This single-use laboratory vessel stands on a bench, measures 50 mL and gathers sediment when spun. Heights are from the bench, on one upright axis.

- Cap: right-hand thread 31.5 mm, pitch 3 mm, two starts, from 106.4 mm up; flat roof at 115.5 mm is the stop; sealing bead 27.52 mm across at 111.1 mm needs 0.3 mm squeeze on diameter.
- Rack holes: 29.8 to 31 mm, with room for the skirt.
- Rack socket: octagon, 25.6 to 26.0 mm across flats; resists 1.2 N m.
- Centrifuge adapter: bore 28.0 mm at 16.3 mm, widening upward 0.5° a side; conical seat below, to a 7 mm floor at 0.8 mm with a 2 mm hole under the gate's mark on the tip; octagonal slot through the seat, 22.4 to 25.8 mm across flats.
- Spin: 10,000 x g in the adapter, liquid 1.2 g/mL.
- Contents visible; marks every 2.5 mL from 5 mL.
- -80 to 121 °C, gamma, ethanol.
- Ten million a year.

The contents must show and the vessel must bear 121 °C, so it is clear medical polypropylene, injection moulded in one piece. The grade must be one stabilised for gamma, which turns plain polypropylene brittle.

The barrel is 29.3 mm at the top, 0.25 mm a side inside the tightest hole. It narrows downward by 0.5° a side, which matches the adapter and serves as draft. Walls are 1.1 mm, since the adapter backs them in the spin.

The cone fills the seat. Round it, an octagonal skirt 25.2 mm across flats keys into the socket and hangs free in the slot. Four notches open downward, so they need no slides.

The bore is 27.22 mm at the bead, and the mouth widens by 0.3 mm a side over its top 2 mm to lead the bead in. The 31.5 mm thread band stands on a 29.6 mm neck.

The marks are grooves 0.1 mm deep for ink, each at its calculated level. They are shallow enough for the barrel to shrink clear of the steel, by about 0.2 mm a side when cold.

The model, in build123d:

```python
"""Tube."""

import math
from build123d import *

TUBE_H = 115.5  # to the rim inside the cap
WALL = 1.1  # of barrel, cone and skirt
DRAFT = 0.5
BARREL_D, SHOULDER_Z = 29.3, 104.3  # the barrel's top; goes into holes of 29.8 to 31 that have room for the skirt
TIP_D, TIP_Z = 7, 0.8
CONE_H = 15.5
BLEND_R, ROOT_R = 1, 0.25
NECK_D = 29.6  # at the thread's root
MOUTH_LEAD, MOUTH_EASE = 2, 0.3  # lead-in for the plug lip
FLATS, SKIRT_AF, SKIRT_R = 8, 25.2, 1.2
NOTCHES, NOTCH_W, NOTCH_H, NOTCH_DRAFT, FOOT_R = 4, 7, 9, 2, 0.5
FIRST_ML, LAST_ML, STEP_ML = 5, 50, 2.5
TICK_FROM, LONG_TICK, SHORT_TICK = -82, 62, 39
TICK_W, TICK_DEPTH, TICK_R = 0.5, 0.1, 0.05  # a bed for the ink, half as deep as the barrel shrinks off the steel
THREAD_D = 31.5
THREAD_L, THREAD_DROP, FLANK = 7.5, 1.2, 30
CONE_Z = TIP_Z + CONE_H
THREAD_TOP = TUBE_H - THREAD_DROP


def tan(degrees):
    return math.tan(math.radians(degrees))


def barrel_r(z):
    return BARREL_D / 2 - (SHOULDER_Z - z) * tan(DRAFT)


def bore_r(z):
    return barrel_r(z) - WALL


CONE_ANGLE = math.degrees(math.atan2(barrel_r(CONE_Z) - TIP_D / 2, CONE_H))
FLOOR_Z, FLOOR_R = TIP_Z + WALL, TIP_D / 2 - WALL * tan(45 - CONE_ANGLE / 2)
KNEE_Z = CONE_Z + WALL * tan(CONE_ANGLE / 2)  # where the inner cone meets the bore
MOUTH_Z = TUBE_H - MOUTH_LEAD
MOUTH_R = bore_r(MOUTH_Z) + MOUTH_EASE


def level(ml):
    """The height to which so many millilitres fill the tube."""
    r = bore_r(KNEE_Z)
    in_cone = math.pi / 3 * (KNEE_Z - FLOOR_Z) * (r**2 + r * FLOOR_R + FLOOR_R**2)
    r_level = (r**3 + 3 * tan(DRAFT) * (1000 * ml - in_cone) / math.pi) ** (1 / 3)
    return KNEE_Z + (r_level - r) / tan(DRAFT)


def at_height(sketch, *heights):
    """The corners of a half section that lie at these heights, off the axis."""
    return [v for v in sketch.vertices() if v.X > 0 and any(math.isclose(v.Y, h) for h in heights)]


def octagon(across_flats):
    with BuildSketch() as outline:
        RegularPolygon(across_flats / 2, FLATS, major_radius=False, rotation=180 / FLATS)
        fillet(outline.vertices(), SKIRT_R)
    return outline.sketch


with BuildPart() as tube:
    # Cone, barrel and neck
    neck_r, thread_r = NECK_D / 2, THREAD_D / 2
    flank = (thread_r - neck_r) * tan(FLANK)
    with BuildSketch(Plane.XZ) as outside:
        Polygon((0, TIP_Z), (TIP_D / 2, TIP_Z), (barrel_r(CONE_Z), CONE_Z), (BARREL_D / 2, SHOULDER_Z),
                (neck_r, SHOULDER_Z + neck_r - BARREL_D / 2), (neck_r, THREAD_TOP - THREAD_L - flank),
                (thread_r, THREAD_TOP - THREAD_L), (thread_r, THREAD_TOP), (neck_r, THREAD_TOP + flank),
                (neck_r, TUBE_H), (0, TUBE_H), align=None)
        fillet(at_height(outside, TIP_Z), BLEND_R)
        fillet(at_height(outside, THREAD_TOP - THREAD_L - flank, THREAD_TOP + flank), ROOT_R)
    vessel = revolve()

    # Skirt, hollow round the cone
    extrude(octagon(SKIRT_AF), amount=CONE_Z, taper=-DRAFT)
    with BuildPart(mode=Mode.SUBTRACT) as hollow:
        extrude(octagon(SKIRT_AF - 2 * WALL), amount=CONE_Z, taper=DRAFT)
        add(vessel, mode=Mode.SUBTRACT)
        fillet(hollow.edges().filter_by_position(Axis.Z, NOTCH_H, CONE_Z), ROOT_R)

    # Arched notches in every other flat
    arch_z = NOTCH_H - NOTCH_W / 2
    arch_r = NOTCH_W / 2 - arch_z * tan(NOTCH_DRAFT)
    for k in range(NOTCHES):
        with BuildSketch(Plane.XZ.rotated((0, 0, k * 360 / NOTCHES)).offset(SKIRT_AF / 2 - 2 * WALL)):
            with BuildLine():
                sides = Polyline((-arch_r, arch_z), (-NOTCH_W / 2, 0), (NOTCH_W / 2, 0), (arch_r, arch_z))
                TangentArc(sides @ 1, sides @ 0, tangent=sides % 1)
            make_face()
        extrude(amount=3 * WALL, mode=Mode.SUBTRACT)
    fillet([e for e in tube.edges().group_by(Axis.Z)[0].filter_by(GeomType.LINE) if math.isclose(e.length, WALL, rel_tol=0.01)], FOOT_R)

    # Bore
    with BuildSketch(Plane.XZ) as inside:
        Polygon((0, FLOOR_Z), (FLOOR_R, FLOOR_Z), (bore_r(KNEE_Z), KNEE_Z), (bore_r(MOUTH_Z), MOUTH_Z),
                (MOUTH_R, TUBE_H), (0, TUBE_H), align=None)
        fillet(at_height(inside, FLOOR_Z, KNEE_Z), BLEND_R)
    revolve(mode=Mode.SUBTRACT)

    # Ticks: the white lines, engraved, each at the true level of its volume
    for k in range(round((LAST_ML - FIRST_ML) / STEP_ML) + 1):
        z = level(FIRST_ML + k * STEP_ML)
        with BuildSketch(Plane.YZ.rotated((0, 0, TICK_FROM + 180))) as tick:
            with Locations((barrel_r(z), z)):
                Polygon((-TICK_DEPTH, 0), (TICK_DEPTH, -TICK_W), (TICK_DEPTH, TICK_W), align=None)
            fillet(tick.vertices().group_by(Axis.X)[0], TICK_R)
        revolve(revolution_arc=SHORT_TICK if k % 2 else LONG_TICK, mode=Mode.SUBTRACT)

result = tube.part
```
